Round the edge of a drum stool's seat, a cover must take the rubbing of thighs and the knocks of transport, close the gap between the soft top cover and the board, and hold the top cover taut. With the post's axis as origin and y to the front, the seat's outline has corners at (±172, −137), (±178, 8), (±85, 110) and (±39, 175) mm, rounded by 75, 50, 100 and 50 mm. The board is 15 mm of plywood with its lower edge rounded by 8 mm, the pad above it rounds over at the top by about 16 mm, and the top cover's edge hangs down inside. Under the board lies a bottom cloth, 0.5 mm thick, whose rim is caught between the board and this cover; 20,000 are needed a year.

Rubbing and knocks call for a tough, wipeable cloth that still bends round corners: PVC, 1 mm thick. It is cut flat on a steel-rule die and its ends are sewn together.

The ends meet at the middle of the nose, between the thighs. The top edge runs 11 mm below the crown, where the pad's side is still nearly upright, so the seam stays off the sitting surface.

Along the top and at the two ends the cloth is turned and top-stitched. This doubled hem is 7 mm wide and stands 1 mm proud.

Below, the band follows the board's rounded edge and runs 30 mm in under it. That gives enough cloth to pull tight and staple well inside the rim.

The part in FreeCAD (millimetres):

```python
"""Side band. Its lower edge is pulled round the board and stapled. Its top edge, and its two ends at the nose, are sewn, turned and top-stitched."""

import math

import FreeCAD as App
import Part
from FreeCAD import Vector

SEAT_CORNERS = [(172, -137, 75), (178, 8, 50), (85, 110, 100), (39, 175, 50)]  # x, y, radius of the right half
CROWN_X = (0, 95, 190)
CROWN = {-140: (107, 108, 110), -50: (83, 85, 94), 40: (78, 80, 79), 130: (78, 77, 63), 220: (74, 61, 54)}  # y: heights
SEAM_DROP = 11
HEM_W = 7
COVER_T = 1
BOARD_T = 15
BOARD_EDGE = 8
CLOTH_T = 0.5
WRAP = 30
SEAM_GAP = 0.1


def seat_plan(inset, z):
    """The saddle from above, so far inside the side band's outer face, at height z."""
    corners = SEAT_CORNERS + [(-x, y, r) for x, y, r in reversed(SEAT_CORNERS)]
    points = [Vector(x, y, z) for x, y, _ in corners]
    arcs = []
    for i, (_, _, radius) in enumerate(corners):
        corner = points[i]
        back = (points[i - 1] - corner).normalize()
        ahead = (points[(i + 1) % len(points)] - corner).normalize()
        inward = (back + ahead).normalize()
        half = back.getAngle(ahead) / 2
        centre = corner + inward * (radius / math.sin(half))
        tangent = radius / math.tan(half)
        # an inset tightens the outer corners and widens the hollow ones
        r = radius - inset if ahead.cross(back).z > 0 else radius + inset
        start = centre + (corner + back * tangent - centre) * (r / radius)
        end = centre + (corner + ahead * tangent - centre) * (r / radius)
        arcs.append((start, centre - inward * r, end))
    edges = []
    for i, arc in enumerate(arcs):
        edges.append(Part.LineSegment(arcs[i - 1][2], arc[0]).toShape())
        edges.append(Part.Arc(*arc).toShape())
    return Part.Face(Part.Wire(edges))


def above_crown(drop):
    """All that lies above the seat's top, lowered by drop."""
    across = ((-1, 2), (-1, 1), (1, 0), (1, 1), (1, 2))
    rows = [[Vector(side * CROWN_X[k], y, heights[k] - drop) for side, k in across] for y, heights in CROWN.items()]
    crown = Part.BSplineSurface()
    crown.approximate(Points=rows, DegMin=4, DegMax=4, Continuity=0, Tolerance=0.01, ParamType="ChordLength")
    return crown.toShape().extrude(Vector(0, 0, 150))


def block(inset):
    solid = seat_plan(inset, inset - COVER_T - CLOTH_T).extrude(Vector(0, 0, 120))
    bottom_edges = [e for e in solid.Edges if e.BoundBox.ZMax < 0]
    return solid.makeFillet(BOARD_EDGE + COVER_T - inset, bottom_edges)


# the doubled cloth stands proud down to the stitches
hem_zone = above_crown(SEAM_DROP + HEM_W).fuse(
    Part.makeBox(2 * HEM_W, 200, 200, Vector(-HEM_W, 0, 0))
)
hem = (
    seat_plan(-COVER_T, BOARD_T)
    .extrude(Vector(0, 0, 100))
    .cut(seat_plan(COVER_T / 2, BOARD_T).extrude(Vector(0, 0, 100)))
    .common(hem_zone)
)

side = (
    block(0)
    .cut(block(COVER_T))
    .cut(seat_plan(WRAP, -5).extrude(Vector(0, 0, 10)))
    .fuse(hem)
    .removeSplitter()
    .cut(above_crown(SEAM_DROP))
    .cut(Part.makeBox(SEAM_GAP, 200, 300, Vector(-SEAM_GAP / 2, 0, -150)))
    .removeSplitter()
)

result = side
Part.show(result)
```
